We need the right outer panel of a bench-top laboratory analyser, 500 a year. Heights run from the top of the floor plate, depths from the door seam, widths inward from the panel's outside face.

- Cover: height 0 to 750 mm, depth 0 to 380 mm.
- Floor plate: its edge lies 13 mm in. The door frame's foot stands on it from there inward, back to depth 30 mm.
- M4 threads, 14 mm in: door frame at heights 267 and 700; back panel at 60 and 660.
- Top panel: starts 24.5 mm in, flush at 750.
- Door: its upper outer edge is rounded to 9 mm.
- On the door frame: two hinges, 62 x 14 mm, centred 14.5 mm in at heights 380 and 658; a switch with an 8 mm thread, 24 mm in at 518.
- Earth: the machine runs on 230 V mains. This panel's earth lead plugs onto a bought weld-on tab, 6.3 x 0.8 mm, on the inside face at depth 260 and height 310.

People lift the machine by reaching under this edge, though floor and plinth carry the weight. The whole machine may weigh 150 kg at most, so keep the panel light. Rooms are at 18 to 30 °C.

At 500 a year a folded sheet needs no large tool, so the panel is laser-cut and bent from DC01 steel and powder-coated. It only covers, so 1.21 mm is enough: the flat wall weighs 0.38 x 0.75 m x 1.21 mm x 7850 kg/m³ = 2.7 kg, against 5.1 kg in 2.28 mm.

Flanges 24 mm wide at front and back lap the door frame and back panel and take two screws each. The top folds over at 9 mm outside radius to continue the door's edge, then runs 24 mm in to meet the top panel. The front and back flanges close its ends.

Below, a 20 mm return laps 7 mm onto the floor plate, so lifting hands meet a fold and not a cut edge. It is cut back at the front, where the door frame's foot stands. The front flange has 64 mm openings for the hinges and a half-round notch for the switch. Cut edges are broken by 0.3 mm before coating. The earth tab is also welded on before coating, to bare steel, and its blade is masked, as paint there would insulate it from the lead. It is a bought part, so the program leaves it out.

CAD program (CadQuery, mm):

```python
"""Right panel.

x runs back from the door seam, y to the user's left from the machine's middle, z up from the bench.
The floor plate's top is at z = 60, the panel's outside face at y = -370.
"""

import cadquery as cq

SKIN = 1.21
EDGE_BREAK = 0.3  # brushed onto the cut edges of the outer panels
WIDTH, DEPTH, HEIGHT, SKIRT = 740, 380, 810, 60
HALF, CORNER, RETURN = WIDTH / 2, 9, 24
PLINTH_Y = 714 / 2
LINTEL = 779
HINGE_Z = (440, 718)
DOOR_SWITCH_Z = 578
SCREW_Y, SCREW_HOLE = -712 / 2, 4.5
SIDE_SCREW_Z, REAR_SCREW_Z = (327, 760), (120, 720)


def block(xs, ys, zs):
    size = [b - a for a, b in (xs, ys, zs)]
    return cq.Workplane("XY").box(*size, centered=False).translate((xs[0], ys[0], zs[0]))


outer, inner = -HALF, -(HALF - RETURN)

# the side, with its front and rear flanges
sheet = (
    block((0, DEPTH), (outer, inner), (SKIRT + 3, HEIGHT - CORNER - 1))
    .edges("|Z and <Y").fillet(2 * SKIN)
    .cut(
        block((SKIN, DEPTH - SKIN), (outer + SKIN, 0), (SKIRT, HEIGHT))
        .edges("|Z and <Y").fillet(SKIN)
    )
)

# a return onto the floor, for lifting hands
floor = (
    block((2.6, DEPTH - 4), (outer, outer + 20), (SKIRT, SKIRT + 20))
    .edges("|X and <Y and <Z").fillet(2 * SKIN)
    .cut(
        block((0, DEPTH), (outer + SKIN, 0), (SKIRT + SKIN, HEIGHT))
        .edges("|X and <Y and <Z").fillet(SKIN)
    )
    .cut(block((0, 32), (-(PLINTH_Y + 0.5), inner), (SKIRT - 2, SKIRT + 2)))
)

top = (
    block((2.6, DEPTH - 2.6), (outer, inner), (LINTEL, HEIGHT))
    .edges("|X and <Y and >Z").fillet(CORNER)
    .cut(
        block((0, DEPTH), (outer + SKIN, 0), (SKIRT, HEIGHT - SKIN))
        .edges("|X and <Y and >Z").fillet(CORNER - SKIN)
    )
)

sheet = sheet.union(floor).union(top)

for x in (0, DEPTH - SKIN):  # the flanges rise to close the corners
    sheet = sheet.union(
        block((x, x + SKIN), (outer + 4, inner), (LINTEL, HEIGHT))
        .edges("|X and <Y and >Z").fillet(6)
    )

for z in HINGE_Z:
    sheet = sheet.cut(block((0, SKIN), (outer + 7, inner), (z - 32, z + 32)))

sheet = sheet.cut(
    cq.Workplane("YZ").center(inner, DOOR_SWITCH_Z).circle(9 / 2).extrude(SKIN)
)

# break the long edges of the cut faces, not the short ones across the thickness
sheet = (
    sheet.faces()
    .filter(lambda f: f.Area() < SKIN * f.outerWire().Length() / 2)
    .edges()
    .filter(lambda e: abs(e.Length() - SKIN) > 1e-3)
    .chamfer(EDGE_BREAK)
)

# clearance holes for the side and rear screws
side_holes = (
    cq.Workplane("YZ")
    .pushPoints([(SCREW_Y, z) for z in SIDE_SCREW_Z])
    .circle(SCREW_HOLE / 2)
    .extrude(7)
)
rear_holes = (
    cq.Workplane("YZ", origin=(DEPTH, 0, 0))
    .pushPoints([(SCREW_Y, z) for z in REAR_SCREW_Z])
    .circle(SCREW_HOLE / 2)
    .extrude(-7)
)

result = sheet.cut(side_holes).cut(rear_holes)
```
